The thumb stall of a powered glove ends in a closed tip made of two pieces. Yours is the back one. Measure z from the end of the thumb's sleeve toward the tip, and y from the outer face of the stall's back toward the palm.

The sleeve is 25 wide and 22 deep with round sides. The palm-side pad is sewn to you along y 4.5. A stay tape 4 wide runs over that seam and round the tip, its middle at y 6 along the sides and at y 4.5 across the tip. A flat-footed bracket stands on your back from z 10 to 23, sewn at x ±2.5, z 12.2 and 15.2; another's flange covers z 0 to 10, sewn at z 4.8. An actuator pushes the first toward the tip with 19 N, 13.5 above the cloth. The tape takes the push; you stop the rocking. The thumb bends by 38° at z 6, y 6. 20,000 a year.

The bracket's flange is flat, so the back of the pocket stays straight for its whole length and all the rounding happens at the sides and toward the palm. The push acts 13.5 above the cloth and tries to tip the bracket; a domed back would let it rock on its stitches.

From the sleeve's 25 x 22 the outline shrinks slowly at first, to 23 x 16 at z 15, and then quickly to 16 x 8 at z 23, as a thumb does. The end's edge is rounded by 1.3. That shape closes in two directions, and each bend stretches the 7.4 between the brackets' stitches by 6 x 0.66 = 4, so it is stretch cloth 1.5 thick, shaped over the back of a thumb last and trimmed. It must stretch along the thumb only and be firm across it: the push tips the bracket with 19 x 13.5 = 257 N mm, and its stitches, on average 8 behind z 21.7, where your end's rounding begins and the foot loses its support, pull the cloth up with 257 / 8 = 32 N. Cloth that gives both ways would let the bracket's heel lift. So would a pad that gives across the thumb, for it closes the loop underneath: it must be firm that way too.

The trim lies at y 4.5. There the seam comes under the tape's edge, which laps the pocket by 2 across the tip but by only 0.3 at the sleeve. That is too little to sew, so along the sides the seam's thread hands the pull on to the tape. The lift goes through the same thread into the pad. Push and lift together, 19 + 32 = 51 N over two sides of 23, are about 1.1 N per mm, and a sewn seam in such cloth holds several times that.

CAD program (FreeCAD, mm):

```python
"""Thumb pocket."""

import FreeCAD as App
import Part
from FreeCAD import Vector

CLOTH_T = 1.5
THUMB_SIZE = (25, 22)
POCKET_ROWS = [(0, 0, 0), (8, 0.4, 1.5), (15, 2, 6), (20, 5, 10.5), (23, 9, 14)]  # z; how much narrower and flatter than the sleeve
POCKET_SEAM = 4.5  # under the back


def finger_section(size, z, inset=0):
    width, depth = size
    x = (width - depth) / 2
    end = width / 2 - inset
    low, middle, high = inset, depth / 2, depth - inset
    return Part.Wire([
        Part.LineSegment(Vector(-x, low, z), Vector(x, low, z)).toShape(),
        Part.Arc(Vector(x, low, z), Vector(end, middle, z), Vector(x, high, z)).toShape(),
        Part.LineSegment(Vector(x, high, z), Vector(-x, high, z)).toShape(),
        Part.Arc(Vector(-x, high, z), Vector(-end, middle, z), Vector(-x, low, z)).toShape(),
    ])


def finger_end(size, wall=0):
    """The last of a pocket, or with wall the room in it."""
    sections = []
    for k, (z, narrower, flatter) in enumerate(POCKET_ROWS):
        sunk = wall * (k / (len(POCKET_ROWS) - 1)) ** 1.5
        sections.append(finger_section((size[0] - narrower + 0.9 * sunk, size[1] - flatter + 0.45 * sunk), z - sunk, wall))
    last = Part.makeLoft(sections, True, False, False, 8)
    if not wall:
        top = POCKET_ROWS[-1][0]
        last = last.makeFillet(1.3, [e for e in last.Edges if e.CenterOfMass.z > top - 0.01])
    return last


size = THUMB_SIZE

cloth = finger_end(size).cut(finger_end(size, CLOTH_T))
below_seam = Part.makeBox(60, 10 + POCKET_SEAM, 60, Vector(-30, -10, -10))

result = cloth.common(below_seam)
Part.show(result)
```
